This is the upper deck of a small racing quadcopter. It rests on four 5 mm posts with M3 threads. From the craft's centre, x toward the tail, they stand at (-24, ±20.5) and (22.3, ±22.3).

A video unit that gives off 8 W hangs under it on heat-conducting tape. The unit is 37.8 mm wide and reaches from x = -18.5 to 25.5; the tape is 32 x 36 mm about the centre. Two antenna leads rise past the deck at (27.9, ±11.5), with sleeves 3.8 mm across. Their elbow plugs stick out behind the unit and get knocked when the craft lands on its tail.

On top, a soft mount with a 116 g camera shares the post screws and pulls with about 9 N in hard turns. The deck should carry the unit's heat away and weigh little. 300 a year.

Heat and weight decide this one. A 2 mm plate of 7075-T6 carries 9 N easily and leads heat from the tape to the posts, which a plastic deck wouldn't. It is routed from sheet and anodised.

Round ears of 4.7 mm radius surround the 3.2 mm post holes. Between them the sides run at 19.2 mm, just covering the unit. Two windows of 27 x 12.7 mm leave a 4.6 mm rib down the middle and a rail on each side. They save about 4 g, and about 470 mm² of tape still touches metal. That is a trade: more metal would cool better.

Behind the rear posts the plate runs on as a pointed tail, to about 45 mm. Its two windows let the antennas through, and the metal round them takes a knock from behind before the plugs do. Window corners have a 1.6 mm radius, which an ordinary small cutter leaves.

The part in build123d (millimetres):

```python
"""Top plate."""

import math
from build123d import *

FRONT_REACH, FRONT_ANGLE = 111, 40.5  # centre to motor axis, and the arm's angle to the centre line
REAR_REACH, REAR_ANGLE = 119, 45
PLATE_T = 2
M3_CLEAR = 3.2
POST_RADIUS = 31.5
DECK_EAR_R, DECK_SIDES, DECK_FRONT, DECK_R = 4.7, [(-14.5, 19.2), (12, 19.2)], (-17.3, 4.5), 4
TAIL_TIP, TAIL_NECK, TAIL_ARM = 46, (36, 7), (33.7, 17)
TAIL_WINDOW = [(18, 2.3), (34.4, 2.3), (31.1, 15.8), (27.8, 18.4), (18, 14.2)]
TAIL_WINDOW_R = 1.6
DECK_WINDOW = [(-13, 2.3), (14, 2.3), (14, 15), (-13, 15)]  # two more windows save weight between soft mount and video unit


def polar(r, angle):
    return r * math.cos(math.radians(angle)), r * math.sin(math.radians(angle))


ARMS = [(FRONT_REACH, 180 + FRONT_ANGLE), (FRONT_REACH, 180 - FRONT_ANGLE), (REAR_REACH, REAR_ANGLE), (REAR_REACH, -REAR_ANGLE)]
POSTS = [polar(POST_RADIUS, a) for _, a in ARMS]


def outline(corners):
    """A face through corners (x, y) or (x, y, radius)."""
    with BuildSketch() as s:
        with BuildLine():
            FilletPolyline(*[c[:2] for c in corners], radius=[c[2] if len(c) > 2 else 0 for c in corners], close=True)
        make_face()
    face = s.face()
    return face if face.normal_at().Z > 0 else -face


def both_sides(half):
    """Corners of the +y half, front to back, and their mirror images."""
    return half + [(c[0], -c[1], *c[2:]) for c in reversed(half) if c[1]]


def ear_flank(corner, post, side):
    """Where a line from corner touches the round ear about post."""
    dx, dy = corner[0] - post[0], corner[1] - post[1]
    x, y = polar(DECK_EAR_R, math.degrees(math.atan2(dy, dx) + side * math.acos(DECK_EAR_R / math.hypot(dx, dy))))
    return post[0] + x, post[1] + y


def deck(back):
    """The plate's four-eared outline; back: its corners behind the rear ears."""
    front, rear = POSTS[1], POSTS[2]
    half = [(*DECK_FRONT, DECK_R), ear_flank(DECK_FRONT, front, -1), ear_flank(DECK_SIDES[0], front, 1), *[(*c, 2 * DECK_R) for c in DECK_SIDES],
            ear_flank(DECK_SIDES[1], rear, -1), ear_flank(back[0], rear, 1), *back]
    with BuildSketch() as s:
        add(outline(both_sides(half)))
        with Locations(*POSTS):
            Circle(DECK_EAR_R)
    return s.sketch


with BuildPart() as p:
    with BuildSketch() as s:
        add(deck([(*TAIL_ARM, 8), (*TAIL_NECK, 9), (TAIL_TIP, 0, 1.2)]))
        for window in (DECK_WINDOW, TAIL_WINDOW):
            for side in (1, -1):
                add(outline([(x, side * y, TAIL_WINDOW_R) for x, y in window]), mode=Mode.SUBTRACT)
    extrude(amount=PLATE_T)
    with Locations(*POSTS):
        Hole(M3_CLEAR / 2)

result = p.part
```
